- Turns a throttle's lever back to its rest position from any opening
- Torque: at least 0.3 N m at rest, at most 0.7 N m after 76° of opening
- Room: a ring-shaped pocket round the shaft, from 11 to 14.7 mm radius and 15.3 mm deep; the lever is 18.9 mm from its floor
- Fixed end: a straight slot at the pocket's floor, tangent at 13 mm radius, 14 mm long
- Moving end: a 4.4 mm post on the lever, on a 16.6 mm radius, about 17° on from the slot's tangent point at rest; seen from the lever, "on" and opening are both anticlockwise
- Cycles constantly, -30 to 120 °C, greased
- 200,000 a year

A torsion spring suits the ring-shaped pocket. I want a flat torque curve, so it has many coils and a large preload: about eight turns of 1.8 mm wire on a 26 mm mean diameter, wound up by 137° at rest. These are the sizes as fitted.

Its rate is about 2.78 N mm per degree, so it gives 137 x 2.78 = 0.38 N m at rest and 213 x 2.78 = 0.59 N m open. The wire then bends at about 1,030 MPa, near half the strength of oil-tempered SiCr wire. With 1.5 mm wire the same torque would mean 1,780 MPa.

It is right-handed, so opening winds it tighter. The coils shrink to about 11.8 mm inside radius and still clear the 11 mm boss. The 2.1 mm pitch leaves 0.3 mm between coils for the extra part-turn. A 13 mm straight leg lies in the slot, and a round hook takes the post.

The part in FreeCAD (millimetres):

```python
"""Return spring, as fitted at rest.

z runs along the shaft toward the lever; z = 0 is the middle of the straight leg's wire, 1 mm above the pocket's floor.
"""

import FreeCAD as App
import Part
from FreeCAD import Vector
from math import cos, radians, sin

RETURN = (13, 1.8, 2.1, 90, 2895, 13, 137)
HOOK_R = 3.6
HOOK_TAIL = 3.6


def polar(r, angle):
    return r * cos(radians(angle)), r * sin(radians(angle))


def hook_at(spring):
    """The plane of a spring's last hook, from its centre: x runs on from the coil's end, y points outward."""
    r, _, pitch, start, winding, *_ = spring
    angle = start + winding
    return App.Placement(
        Vector(*polar(r + HOOK_R, angle), pitch * winding / 360),
        App.Rotation(
            Vector(*polar(1, angle + 90), 0),
            Vector(*polar(1, angle), 0),
            Vector(0, 0, -1),
            "ZXY",
        ),
    )


def spring_path(spring):
    r, _, pitch, start, winding, leg, _ = spring
    coil = Part.makeHelix(pitch, pitch * winding / 360, r)
    coil.rotate(Vector(0, 0, 0), Vector(0, 0, 1), start)
    hook = (0, -HOOK_R), (HOOK_R, 0), (0, HOOK_R), (-HOOK_TAIL, HOOK_R)
    plane = hook_at(spring)
    last = [plane.multVec(Vector(*point, 0)) for point in hook]
    first = Vector(*polar(r, start), 0)
    lead = Part.LineSegment(first + Vector(*polar(leg, start - 90), 0), first)
    return Part.Wire(
        [
            lead.toShape(),
            coil.Edges[0],
            Part.Arc(*last[:3]).toShape(),
            Part.LineSegment(*last[2:]).toShape(),
        ]
    )


spring = RETURN
r, wire, _, start, _, leg, _ = spring

path = spring_path(spring)
leg_end = Vector(*polar(r, start), 0) + Vector(*polar(leg, start - 90), 0)
leg_way = Vector(*polar(1, start + 90), 0)

profile = Part.Wire(Part.Circle(leg_end, leg_way, wire / 2).toShape())
result = path.makePipeShell([profile], True, False, 0)
Part.show(result)
```
